It joins a gauging mandrel to the flange of a quill, and lets the mandrel shift 0.5 mm sideways and in height. Distances run back from the mandrel's joint face. The mandrel has a Ø36 spigot 12 long, a Ø4 clocking pin 22 above the axis and an M64 × 1.5 union collar reaching to 15.5. The quill's Ø50 flange, centred at 55, runs between two ball rings (Ø40.5 ball circle, Ø50.5 cages) on Ø47 × 3 washers; the front washer's back is at 35. Four radial springs at 55, above, below and on both sides, bear on M12 × 1 plugs 8 long. Two Ø4 pins, 8 above and below the axis, guide a disc inside the front washer. A cover with Ø52 pilot and M58 × 1 thread closes the rear, on a spacer seated at 76. Nothing may pass 88. Loads: 11 N m overhang, 200 N push. Tightening the collar must not load the pins. Twelve yearly.

One turned body keeps the mandrel's joint and the front ball track in line, so I turn it from 42CrMo4 from both ends and grind the seats of washer and cover. It is blackened.

The chamber is Ø52. With both shifts at their end the flange sweeps Ø51.4, and the cage, which rolls half as far, less. In front, a 4 mm web divides the chamber from the Ø36 spigot bore and holds the two pins. The ball circle lies outside that bore, so the 200 N push goes into solid metal.

The Ø80 body leaves a 14 mm wall at the springs, which takes an 8 mm plug with travel to spare. Behind them it steps down to Ø66, which still leaves 3.7 mm over the cover thread's relief, and ends at 85. Two Ø6 holes take a hook spanner that holds the body while the collar is tightened. Three shallow grooves run round the front.

CAD program (FreeCAD, mm):

```python
"""Upper housing. The mandrel's joint face lies at x = -153; x runs to the rear and z up."""

import math
import FreeCAD as App
import Part
from FreeCAD import Vector

PX = Vector(1, 0, 0)
NX = Vector(-1, 0, 0)
SIDES = (-1, 1)
POINT = 0.3  # a drill's point, in diameters
LEAD_IN = 0.5
TIGHT = -0.02
FLOAT_X = -98
HEAD_T = 18
BALL_D = 8
RACE_D = 47
RACE_T = 3
RACE_SINK = 2.5
HEAD_X = (FLOAT_X - HEAD_T / 2, FLOAT_X + HEAD_T / 2)
RACE_X = (HEAD_X[0] - BALL_D - RACE_T, HEAD_X[1] + BALL_D + RACE_T)  # the backs of both washers
CHAMBER_D = 52
CHAMBER_FLOOR = 4
COVER_THREAD = (58, 1)
FLOAT_END = -68
COVER_PILOT_L = 5
SPACER_T = 1.5
PIN_D = 4
PIN_R = 8
SPRING_PLUG_THREAD = (12, 1)
NOSE_X = -153
NOSE_THREAD = (64, 1.5)
SPIGOT_D = 36
CLOCK_R = 22
HOLD_D, HOLD_DEPTH, SPANNER_ANGLES = 6, 5, (180, 270)  # a second hook spanner holds the housing while the collar is tightened, so that the pins take no torque
UPPER_BODY = dict(d=80, front=-137, step=-89, neck=66, grooves=(-131, -124, -117), hold=-110)


def drilled(d, place, along, depth):
    """A blind hole with the drill's point. `depth` is that of the full diameter."""
    point = Part.makeCone(d / 2, 0, POINT * d, place + along * depth, along)
    return Part.makeCylinder(d / 2, depth, place, along).fuse(point)


def tapped(m, place, along, depth):
    """A through thread, cut at its major diameter."""
    return Part.makeCylinder(m[0] / 2, depth, place, along)


def reamed(d, place, along, depth, through=False):
    fit = Part.makeCylinder(d / 2, depth, place, along)
    return fit if through else fit.fuse(drilled(round(d - 0.2, 1), place, along, depth + 1))


def section(outside, inside):
    """Half section of a turned piece about X. Corners are (x, diameter) or (x, diameter, chamfer), front to rear."""
    corners = [Vector(x, d / 2, 0) for x, d in broken(outside, 1) + broken(inside, -1)[::-1]]
    return Part.Face(Part.makePolygon(corners + corners[:1]))


def broken(corners, side):
    """The corners with their chamfers drawn in; side is 1 outside and -1 in a bore."""
    out = []
    for k, (x, d, *edge) in enumerate(corners):
        if not edge:
            out.append((x, d))
        elif k + 1 < len(corners) and corners[k + 1][0] > x:
            out += [(x, d - 2 * side * edge[0]), (x + edge[0], d)]
        else:
            out += [(x - edge[0], d), (x, d - 2 * side * edge[0])]
    return out


def turned(half):
    return half.revolve(Vector(0, 0, 0), PX, 360)


def radial(angle):
    """Outward from a mandrel's axis, at an angle from the top toward the near side."""
    return Vector(0, round(-math.sin(math.radians(angle)), 9), round(math.cos(math.radians(angle)), 9))


def inward(angle):
    return radial(angle + 180)


def polar(x, r, angle):
    return Vector(x, 0, 0) + radial(angle) * r


SPRING_ANGLES = (0, 90, 180, 270)
RELIEF_W, GROOVE_W, GROOVE_DEPTH = 3, 2, 1
COVER_X = RACE_X[1] - RACE_SINK
COVER_SHOULDER = COVER_X + COVER_PILOT_L
CHAMBER_X = (RACE_X[0] + RACE_SINK, COVER_SHOULDER - SPACER_T)
HOUSING_FRONT_IN = [(NOSE_X, SPIGOT_D, 1), (RACE_X[0] - CHAMBER_FLOOR, SPIGOT_D), (RACE_X[0] - CHAMBER_FLOOR, 0)]
HOUSING_REAR_IN = [(RACE_X[0], 0), (RACE_X[0], RACE_D + 0.1), (CHAMBER_X[0], RACE_D + 0.1, LEAD_IN), (CHAMBER_X[0], CHAMBER_D), (CHAMBER_X[1], CHAMBER_D, 0.3),
                   (CHAMBER_X[1], COVER_THREAD[0] + 0.6), (CHAMBER_X[1] + RELIEF_W, COVER_THREAD[0] + 0.6), (CHAMBER_X[1] + RELIEF_W, COVER_THREAD[0]), (FLOAT_END, COVER_THREAD[0], 0.3)]
HOUSING_PINS = [reamed(PIN_D + TIGHT, Vector(RACE_X[0], 0, s * PIN_R), NX, CHAMBER_FLOOR, through=True) for s in SIDES]
HOUSING_PINS.append(reamed(PIN_D + TIGHT, Vector(NOSE_X, 0, CLOCK_R), PX, 6))


def housing_outline(d, front, step, neck, **_):
    return [(NOSE_X, NOSE_THREAD[0], 1.2), (front, NOSE_THREAD[0]), (front, d, 0.5), (step, d, 2), (step, neck), (FLOAT_END, neck, 1.5)]


def housing_grooves(d, front, grooves, **_):
    """(from x, to x, root diameter) of the thread's relief and of the grip grooves."""
    return [(front - RELIEF_W, front, NOSE_THREAD[0] - 2.4), *[(x, x + GROOVE_W, d - 2 * GROOVE_DEPTH) for x in grooves]]


def housing_holes(d, hold, **_):
    """For the spring plugs, and for the spanner that holds the housing."""
    plugs = [tapped(SPRING_PLUG_THREAD, polar(FLOAT_X, d / 2, a), inward(a), (d - CHAMBER_D) / 2 + 1) for a in SPRING_ANGLES]
    return plugs + [drilled(HOLD_D, polar(hold, d / 2, a), inward(a), HOLD_DEPTH) for a in SPANNER_ANGLES]


def groove(x0, x1, root, outer):
    return section([(x0, outer + 1), (x1, outer + 1)], [(x0, root), (x1, root)])


def float_housing(body):
    part = turned(section(housing_outline(**body), HOUSING_FRONT_IN + HOUSING_REAR_IN))
    for g in housing_grooves(**body):
        part = part.cut(turned(groove(*g, body["d"])))
    for hole in HOUSING_PINS + housing_holes(**body):
        part = part.cut(hole)
    return part.removeSplitter()


result = float_housing(UPPER_BODY)
Part.show(result)
```
